Hosed water runs down the wall onto our cabinet and must not get in over the top edge of its door. Design the cover that sheds it.

Measure heights from the top wall's outer face and depths from the cabinet's back. The cabinet is 1,117.6 mm wide. A sponge strip 1,108 mm long, 19 mm wide and 3 mm thick is glued on top, centred at depth 280 and 4.8 mm short of each side, and should be squeezed to about 2.2 mm. Each side wall has a 4.9 mm pilot hole for a 6.3 mm tapping screw, 20 mm below the top at depth 292. The top wall must not be drilled.

The shut door is 1,144.3 mm wide and its top edge stands 5 mm high. It occupies depths 324.2 to 341.6 and swings about a vertical hinge. There is no load beyond water and the strip. Quantity: 2,000 a year.

Water has to cross from the roof to a point in front of the door without finding a gap. One piece of 1.9 mm DC01, laser-cut, folded and powder coated, can do that with no welded corner, but only with the short cuts and the silicone given below.

The rear part lies on the sponge strip, 2.2 mm above the roof. A joggle between depths 303 and 311 lifts the front part by 6 mm, ahead of the door's lip. Its underside is then 8.2 mm high and clears the door by 3.2 mm all through the swing. It ends at depth 349, 7.4 mm in front of the door's face, and is as wide as the door.

Two ears fold 40 mm down the sides and take the screws, so the roof stays whole. Their 7 mm holes lie 22.2 mm below the hood's underside, which sets the squeeze on the strip near the ears only. The sheet is cut back beside the ears so that they can fold.

These cuts end at depth 302, and the joggle runs on to the full width. Cut past the joggle, to depth 315, they would let water through: their inner 3.8 mm lies over the roof, in front of the strip, just where the joggle turns the water to the ends. The 2 mm slits that remain, from depth 300 to 302, are filled with silicone.

The middle of the strip misses its squeeze. A soft sponge pushes back with about 0.02 N/mm², or 0.38 N per mm of length. The hood's section has at most 1,450 mm⁴, so even with its ends held rigid it would bow up by 0.38 x 1,117.6⁴ / (384 x 206,000 x 1,450) = 5 mm, and there is only 0.8 mm of squeeze to lose. The strip will stand at nearly 3 mm there. So a bead of silicone along the hood's rear edge, from ear to ear, seals it to the roof; it also shuts the 4.8 mm gaps at the strip's ends. Bead and slits are done once the screws are in, with a neutral-curing silicone, which doesn't attack the steel. Whoever takes the hood off must cut the bead, and lay a new one afterwards.

The model, in FreeCAD:

```python
"""Drip hood. x runs from the cabinet's middle, z forward from its back, and y up from the underside of the hood's rear part, 2.2 mm above the top wall's outer face."""

import math
import FreeCAD as App
import Part
from FreeCAD import Vector

SHEET = 1.9  # 14 gauge; an inner bend radius is one thickness, unless it is named
BOX_X, BOX_Y = 558.8, 1092.2  # half width, half height
HOOD_Z, HOOD_STEP, HOOD_RETURN, HOOD_GAP = (262, 303, 311, 349), 6, 40, 2.2
HOOD_SCREW = (BOX_Y - 20, 292)  # height above the cabinet's middle, depth
RELIEF = 2  # the slit beside an ear's fold, filled with silicone
HINGE_BORE = 6.5
BOX_LEAF_T = 2.66
DOOR_LEAF_T = 2.28
HINGE_X = BOX_X + BOX_LEAF_T + HINGE_BORE / 2
DOOR_X = HINGE_X + HINGE_BORE / 2 + DOOR_LEAF_T + SHEET
CLEAR = {2.9: 3.2, 3.5: 4, 4.2: 4.5, 5: 5.5, 6: 7, 8: 9, 12: 14}  # the hole for a screw that passes through folded sheet or a bar
X, Z = Vector(1, 0, 0), Vector(0, 0, 1)


def both(half):
    return -half, half


def bent(points, t, normal):
    """The section of a sheet of thickness t whose middle runs through the points, in the plane with that normal."""
    radius = t + t / 2
    sides, starts, ends = [], [], []
    for side in both(t / 2):
        edges = []
        at = points[0] + normal.cross(points[1] - points[0]).normalize() * side
        starts.append(at)
        for before, corner, after in zip(points, points[1:], points[2:]):
            a, b = (corner - before).normalize(), (after - corner).normalize()
            half = a.getAngle(b) / 2
            setback = radius * math.tan(half)
            middle = corner + (b - a).normalize() * (radius / math.cos(half) - radius)
            first = corner - a * setback + normal.cross(a) * side
            middle = middle + normal.cross(a + b).normalize() * side
            last = corner + b * setback + normal.cross(b) * side
            edges.append(Part.LineSegment(at, first).toShape())
            edges.append(Part.Arc(first, middle, last).toShape())
            at = last
        end = points[-1] + normal.cross(points[-1] - points[-2]).normalize() * side
        edges.append(Part.LineSegment(at, end).toShape())
        ends.append(end)
        sides.append(edges)
    start_edge = Part.LineSegment(*starts).toShape()
    end_edge = Part.LineSegment(*ends).toShape()
    return Part.Face(Part.Wire([start_edge] + sides[0] + [end_edge] + sides[1][::-1]))


low, step, out, top = HOOD_Z
y, x = SHEET / 2, BOX_X + SHEET / 2

section = [(y, low), (y, step), (y + HOOD_STEP, out), (y + HOOD_STEP, top)]
part = bent([Vector(-DOOR_X, *point) for point in section], SHEET, X).extrude(X * (2 * DOOR_X))

inner = BOX_X - 2 * SHEET
for corner_x in (-DOOR_X, inner):
    part = part.cut(Part.makeBox(DOOR_X - inner, 2 * HOOD_STEP, step - 3 + RELIEF - low, Vector(corner_x, 0, low)))

section = [(-x, -HOOD_RETURN), (-x, y), (x, y), (x, -HOOD_RETURN)]
returns = bent([Vector(*point, low) for point in section], SHEET, Z).extrude(Z * (step - 3 - low))
part = part.fuse(returns).removeSplitter()

screw = Vector(-DOOR_X, HOOD_SCREW[0] - BOX_Y - HOOD_GAP, HOOD_SCREW[1])
part = part.cut(Part.makeCylinder(CLEAR[6] / 2, 2 * DOOR_X, screw, X))

result = part
Part.show(result)
```
